Design the wall around the sides and back of a microscope module's lamp house. A separate flat top will be welded inside its upper edge, flush at z 68. Datum: x back from the housing's rear shoulder, y from the midline, z up from the underside.

The housing is 108 mm wide at the shoulder. Behind it a tongue, 102.4 mm wide and 54 high, reaches x 6. The wall slides on from behind, continues the housing's sides and must let no light out at this seam.

The base plate's tabs have M3 nuts at z 11: y ±15 on a face at x 112.72, and x 15 on a face at y 51.72.

Four 11.5 mm buttons with 13.5 mm flanges pass through the -y side at z 54.5, x 28.5, 44, 62 and 77.5, pressed with up to 3 N. Their board hangs from studs welded inside. An M8 power socket sits in the back at y -14, z 54.

Cooling air enters below through 200 mm² and leaves at the back. Yearly need: 200.

One strip of 2.28 mm 5052-H32, laser-cut and bent twice, makes both sides and the back. The alloy bends and welds well, which the top and the button studs need, and 200 a year would not pay for a die.

The outside is 108 mm wide, flush with the housing. That leaves 0.52 mm a side over the tongue, enough to slide on, and up to z 54 the 5.5 mm overlap covers the seam against light from straight behind. Above the tongue, nothing covers the 0.5 mm gap at the shoulder, and bare edges would let light out there. So both front edges carry a strip of self-adhesive black foam, 2 mm wide and 1 mm thick, from z 0 to 68, which the shoulder squeezes to 0.5 mm. It is stuck on after welding and painting. If it ended at z 54, light could slant down past the tongue's upper edge and out below it. The top ends level with these edges and leaves the same gap, so its designer is asked for the same strip along its front edge, butted against both. Light at the seam is still to be tested.

Button holes are 12 mm: 0.25 mm of play around each button, yet 0.75 mm smaller in radius than its flange, so no button can fall out.

Three countersunk holes meet the base plate's nuts. Four upright slots, 3 x 22 mm, give about 256 mm² for the air to leave, more than it has to enter. Every opening stays at least 20 mm from the bends, which would pull it out of shape.

CAD program (CadQuery, mm):

```python
"""Rear cover wall. Here x counts from 97 mm ahead of the housing's rear shoulder; y and z are the brief's."""

import cadquery as cq

SHEET, HEIGHT = 2.28, 68
COVER_X = 97.5  # 0.5 mm behind the shoulder; a 2 x 1 mm foam strip on both front edges fills the gap
REAR_X = 212
REAR_W = 108
REAR_R = 10
TAB_SCREWS = [(15, 11), (-15, 11)]
SIDE_SCREW = (112, 11)
JACK_AT, JACK_HOLE, VENT, VENTS_AT = (-14, 54), 8.3, (3, 22), [(y, 48) for y in (4, 10, 16, 22)]
BUTTON_X = (125.5, 141, 159, 174.5)
BUTTON_Z = 54.5
BUTTON_HOLE = 12

FAR_SIDE = cq.Workplane("ZX", origin=(0, REAR_W / 2, 0))


def rear_outline(inset=0):
    return (
        cq.Workplane("XY", origin=(COVER_X, 0, 0))
        .box(REAR_X - inset - COVER_X, REAR_W - 2 * inset, HEIGHT, centered=(False, True, False))
        .edges("|Z and >X")
        .fillet(REAR_R - inset)
    )


wall = rear_outline().cut(rear_outline(SHEET))
wall = (
    wall.copyWorkplane(cq.Workplane("XZ", origin=(0, -REAR_W / 2, 0)))
    .pushPoints([(x, BUTTON_Z) for x in BUTTON_X])
    .hole(BUTTON_HOLE, SHEET)
)
back = cq.Workplane("YZ", origin=(REAR_X, 0, 0))  # socket, screws and vents
wall = wall.copyWorkplane(back).pushPoints([JACK_AT]).hole(JACK_HOLE, SHEET)
wall = wall.copyWorkplane(back).pushPoints(TAB_SCREWS).cskHole(3.4, 6, 90, SHEET)
wall = wall.copyWorkplane(FAR_SIDE).pushPoints([SIDE_SCREW[::-1]]).cskHole(3.4, 6, 90, SHEET)
wall = (
    wall.copyWorkplane(back)
    .pushPoints(VENTS_AT)
    .slot2D(VENT[1], VENT[0], 90)
    .cutBlind(-SHEET)
)

result = wall
```
